In a toy's slipping clutch, a coil spring presses a washer down on a gear. This piece backs the spring at its upper end and turns with the shaft. Datum: top end of the clutch hub's nose, z = 0.

- Shaft: plain steel, 2 mm. The piece is pushed down it to the nose, 4.2 mm across. The hub takes most of any pull on the wheels.
- Spring: 5.8 mm outside, 0.5 mm wire, around the nose, from z 0 down to the washer at z -5.6. It gives 4.5 N there, and 0.9 N more per mm.
- The washer, 9 mm across, has to rise 0.7 mm for the clutch to slip. It must be stopped soon after.
- The gearbox lid is at z 3.1. The shaft may rise only a little before it is stopped there.
- A neighbouring gear comes within 4.6 mm of the axis.
- Greased; 100,000 a year.

One moulding can do four jobs here: back the spring, guide it, limit the lift and stop the shaft. A flange, 8.4 mm across and 1.5 thick, takes the spring. From it a skirt with a 6.3 mm bore hangs down around the coils and ends 0.9 mm above the washer. So the clutch has its 0.7 mm and then meets a firm stop. Above the flange, a 4.2 mm hub ends 0.2 mm below the lid.

The widest radius is 4.2 mm, 0.4 clear of the neighbouring gear.

At full lift the spring pushes with 5.3 N, and only the press fit resists it. A 1.95 mm bore on the plain 2 mm shaft gives about 100 N when fresh, at 35 MPa over 2.3 mm of length with a friction of 0.2. Acetal creeps, but a third of that is still plenty. It is also slippery where the hub may touch the lid. Both ends of the bore are chamfered.

The part in OpenSCAD (millimetres):

```openscad
// Spring collar.

$fn = 96;

THIN = 1.5;  // small shells and inner pieces
DRAFT = 0.75;
LEAD_IN = 0.3;  // chamfer of shafts and bores
PLAY = 0.1;  // end play of what turns or slides
SHAFT_D = 2;
PLAIN_GRIP = 0.05;
LID_Z = 49.5;
CLUTCH_Z = 36;
CLUTCH_DISC = 1.8;
CLUTCH_NOSE_D = 4.2;
CLUTCH_W = 2.2;
WASHER_T = 0.8;
WASHER_Z = CLUTCH_Z + CLUTCH_DISC + CLUTCH_W;
COLLAR_Z = 46.4;
COLLAR_D = 8.4;
CLUTCH_LIFT = 0.9;
CLUTCH_SPRING_OUTER = 5.8;
CLUTCH_SPRING_FITTED_LENGTH = COLLAR_Z - WASHER_Z - WASHER_T;

module collar() {
    bore_r = (SHAFT_D - PLAIN_GRIP) / 2;
    nose_r = CLUTCH_NOSE_D / 2;
    nose_end = LID_Z - COLLAR_Z - 2 * PLAY;

    // the tube thickens from its mouth toward its root at z = 0
    tube_r = (COLLAR_D - 0.2) / 2;
    tube_bore_r = (CLUTCH_SPRING_OUTER + 0.5) / 2;
    tube_start = CLUTCH_LIFT - CLUTCH_SPRING_FITTED_LENGTH;
    grow = abs(tube_start) * tan(DRAFT);

    rotate_extrude()
        polygon([
            [bore_r, LEAD_IN],
            [bore_r + LEAD_IN, 0],
            // guides the spring and stops the gear's lift
            [tube_bore_r - grow, 0],
            [tube_bore_r, tube_start],
            [tube_r, tube_start],
            [tube_r + grow, 0],
            // collar
            [COLLAR_D / 2, 0],
            [COLLAR_D / 2, THIN],
            // nose
            [nose_r, THIN],
            [nose_r, nose_end],
            [bore_r + LEAD_IN, nose_end],
            [bore_r, nose_end - LEAD_IN]
        ]);
}

collar();
```
